One piece has to tie together the four motors and the controller boards of a small quadcopter. All sizes are from its centre.

The motors sit at radius 140 mm, 90° apart, each on four M3 screws on a 19 mm circle, set at 45° to the radius. They hang below. Each pushes up with 14 N and twists with up to 0.37 N m. Above lie four hollow plastic wings with flat undersides. Each has M3 threads at radii 39 and 116 mm and ends at radius 123 mm. At radius 100 mm its underside has a slot, 3 mm along the wing and 11.6 mm across, for a tie that passes round this piece. A round fairing, 33 mm across, sits over each motor.

The boards hang from four M3 screws on a 30.5 mm square, whose corners point at the motors. A flat bundle of wires, 9 x 3.4 mm, runs inward under each arm and is tied to it at radius 100 mm with a 2.5 mm tie.

Build 300 a year. Weight matters. We do not work carbon fibre.

The wings are deep and stiff, so this piece need not be. Alone, an arm of 10 x 2 mm would bend 10 mm under 14 N at its end. Screwed up against the wing at two places, it only has to bridge the last 17 mm to the motor. There the thrust gives at most 14 x 17 / 6.7 = 36 MPa, and pulls on the tip screw with up to 14 x 17 / 7 = 34 N. The motor's twist bends the arm sideways and adds 370 / 33 = 11 MPa. That makes 47 MPa, about a tenth of the yield strength of 7075-T6.

A flat cross is therefore enough, laser-cut from 2 mm 7075-T6, brushed at its edges and anodised. Everything is in the outline:

- round end plates, 33 mm across, flush with the fairings
- 6 mm blends where the arms meet each other and the plates
- a slot 4 mm wide in each arm, and 8 mm openings in the plates, to save weight; the middle one also reaches the shaft's end
- shallow notches at radius 100 mm, which leave a 9 mm waist as wide as the wires, so that the tie cannot slide.

CAD program (FreeCAD, mm):

```python
"""Frame. A cross that carries the motors on its four plates and the controller stack in its middle. Thrust presses the plates on the fairings' rims, with which they are flush."""

import math
import FreeCAD as App
import Part
from FreeCAD import Vector

MOTOR_R = 140
POD_R = 16.5
FRAME_T, ARM_W, ARM_BLEND = 2, 10, 6
ROOT_SCREW_R, TIP_SCREW_R = 39, 116  # a straight driver passes the motor's bell
ARM_SLOT, ARM_SLOT_W = (48, 78), 4  # it ends before the motor's wires rise to the arm
ARM_OPENING, ARM_WINDOW_R = 8, 10.5
TIE_R = 100
TIE_NOTCH = 3
M3_CLEAR = 3.4
PHASE_D = 2.8
LEAD_SLEEVE = 0.3
LEAD_W = 3 * PHASE_D + 2 * LEAD_SLEEVE
STACK = 30.5
MOTOR_PCD = 19  # the standard face of four M3 on a 19 mm circle


def square(pitch):
    return [(x * pitch / 2, y * pitch / 2) for x, y in ((1, 1), (-1, 1), (-1, -1), (1, -1))]


MOTOR_SCREWS = square(MOTOR_PCD / math.sqrt(2))
ARM_OPENINGS = [(0, 0), (ARM_WINDOW_R, 0), (0, ARM_WINDOW_R), (0, -ARM_WINDOW_R)]
FRAME_HOLES = [(STACK / math.sqrt(2), 0), (ROOT_SCREW_R, 0), (TIP_SCREW_R, 0), *((MOTOR_R + x, y) for x, y in MOTOR_SCREWS)]  # along one arm


def line(a, b):
    return Part.LineSegment(a, b).toShape()


def arc(a, b, c):
    return Part.Arc(a, b, c).toShape()


def flip(p):
    return Vector(p.x, -p.y, p.z)


def around(shapes):
    """The shapes of the arm along x, repeated on all four arms."""
    return [s.rotated(Vector(0, 0, 0), Vector(0, 0, 1), 90 * i) for i in range(4) for s in shapes]


# Blend between the arm's side and the motor's plate
half = ARM_W / 2
blend_y = half + ARM_BLEND
blend_x = MOTOR_R - math.sqrt((POD_R + ARM_BLEND) ** 2 - blend_y ** 2)
angle = math.atan2(-blend_y, MOTOR_R - blend_x)  # from the blend's centre to the motor's
middle = (angle - math.pi / 2) / 2
side = Vector(blend_x, half, 0)
bend = Vector(blend_x + ARM_BLEND * math.cos(middle), blend_y + ARM_BLEND * math.sin(middle), 0)
rim = Vector(blend_x + ARM_BLEND * math.cos(angle), blend_y + ARM_BLEND * math.sin(angle), 0)

# Blend between two arms
root = Vector(blend_y, half, 0)
root_mid = blend_y - ARM_BLEND / math.sqrt(2)

outline = around([
    line(flip(root), flip(side)),
    arc(flip(side), flip(bend), flip(rim)),
    arc(flip(rim), Vector(MOTOR_R + POD_R, 0, 0), rim),
    arc(rim, bend, side),
    line(side, root),
    arc(root, Vector(root_mid, root_mid, 0), Vector(half, blend_y, 0)),
])
frame = Part.Face(Part.Wire(outline)).extrude(Vector(0, 0, FRAME_T))

# Slots, notches for the leads' ties, and holes
x0, x1 = ARM_SLOT
r = ARM_SLOT_W / 2
slot = Part.Wire([
    line(Vector(x0, -r, 0), Vector(x1, -r, 0)),
    arc(Vector(x1, -r, 0), Vector(x1 + r, 0, 0), Vector(x1, r, 0)),
    line(Vector(x1, r, 0), Vector(x0, r, 0)),
    arc(Vector(x0, r, 0), Vector(x0 - r, 0, 0), Vector(x0, -r, 0)),
])
cuts = [Part.Face(slot).extrude(Vector(0, 0, FRAME_T))]
notch_w = ARM_W - LEAD_W
for y in (-half, half):
    cuts.append(Part.makeBox(TIE_NOTCH, notch_w, FRAME_T, Vector(TIE_R - TIE_NOTCH / 2, y - notch_w / 2, 0)))
for x, y in ARM_OPENINGS:
    cuts.append(Part.makeCylinder(ARM_OPENING / 2, FRAME_T, Vector(MOTOR_R + x, y, 0)))
for x, y in FRAME_HOLES:
    cuts.append(Part.makeCylinder(M3_CLEAR / 2, FRAME_T, Vector(x, y, 0)))

result = frame.cut(around(cuts))
Part.show(result)
```
